This piece hangs a load fork on its carriage bar and houses the latch that fixes its place. Measure from the bar's front face (depth, rearward) and the top of its lip (height), in mm.

- The bar is 40 deep. Its ISO 2328 lip is 16 deep and 13 high, at the front.
- The fork's back touches the bar's front face. The fork is 122 wide, 42CrMo4, and ends 30 above the lip.
- Rated load per fork: 7.35 kN down, and 10.2 kN pulling forward on the lip.
- No weld bead may stand where the lip slides.
- The latch is an M12 plunger with a 10 mm pin. It drops into notches 11 wide that cross the bar every 50.
- The fork must slide sideways by hand when unlatched.
- 400 a year, hardened together with the fork.

The hook reaches over the lip and down behind it. I saw it from 42CrMo4 bar, the fork's own steel, so both can be welded and hardened as one, and mill the step. This steel cracks beside a weld made cold, so heat both to about 300 °C before welding and let them cool slowly.

It is 100 mm wide and 24 mm thick above the lip. Both forces bend the weld the same way: (10,200 × 18 + 7,350 × 8) / 9,600 = 25 MPa, plus 4 MPa of direct pull. The welded edge is bevelled 10 mm from above and below, leaving a 4 mm land. The arc may not melt through that, so weld the lip's side first, then gouge the land out from above and fill that side. That gives a full-penetration weld which can be ground flush where the lip runs.

The leg starts 16.6 mm behind the fork, so the lip has 0.6 mm of play and the fork slides. It hangs 12 mm down, 1 mm less than the lip's height, so the weight rests on the lip and not on the leg.

The M12 thread for the latch is 28 mm back, in the leg, away from the weld. There it has 36 mm of depth.

The part in build123d (millimetres):

```python
"""Upper hook."""

from functools import cache
from math import radians, tan
from build123d import *

BAR_T = 40
LIP_W = 16
LIP_H = 13
HOOK_T, HOOK_W, HOOK_PLAY = 24, 100, 0.6
HOOK_BEVEL, LATCH_Y = 10, 28  # for a full-penetration weld; the latch stands behind it, in the hook's leg
X, Y, Z = Vector(1, 0, 0), Vector(0, 1, 0), Vector(0, 0, 1)
CUT = Mode.SUBTRACT


def at(x=0, y=0, z=0, axis=Z, across=None):
    """A place whose own z runs along axis and whose own x along across."""
    return Location(Plane((x, y, z), across or (Y if abs(axis.X) > 0.9 else X), axis))


def outline(*corners, mode=Mode.ADD):
    """A polygon in the open sketch; a corner (x, y, r) is rounded."""
    face = Face(Wire.make_polygon([c[:2] for c in corners]))
    for x, y, r in (c for c in corners if len(c) == 3):
        face = face.fillet_2d(r, [face.vertices().sort_by_distance((x, y, 0))[0]])
    add(face, mode=mode)


def bores(d, depth, *places, tip=False):
    """Holes into the faces at these places; with tip they end in the drill's point."""
    point_h = d / 2 / tan(radians(59)) if tip else 0
    half = Face(Wire.make_polygon([(0, 0, 0), (d / 2, 0, 0), (d / 2, 0, -depth), (0, 0, -depth - point_h)]))
    with Locations(*places):
        add(Solid.revolve(half, 360, Axis.Z), mode=CUT)


def fork_hook():
    """Along x and upside down, its welded face on y = 0; z runs down from the top of the ISO 2328 lip, which lies in its step."""
    leg = LIP_W + HOOK_PLAY
    with BuildSketch(Plane.YZ) as section:
        outline((HOOK_BEVEL, 0), (0, -HOOK_BEVEL), (0, HOOK_BEVEL - HOOK_T), (HOOK_BEVEL, -HOOK_T), (BAR_T, -HOOK_T), (BAR_T, LIP_H - 1), (leg, LIP_H - 1), (leg, 0))
    extrude(section.sketch, HOOK_W / 2, both=True)


@cache
def make_upper_hook():
    with BuildPart() as hook:
        fork_hook()
        bores(12, HOOK_T + LIP_H - 1, at(0, LATCH_Y, -HOOK_T, -Z))
    return hook.part


result = make_upper_hook()
```
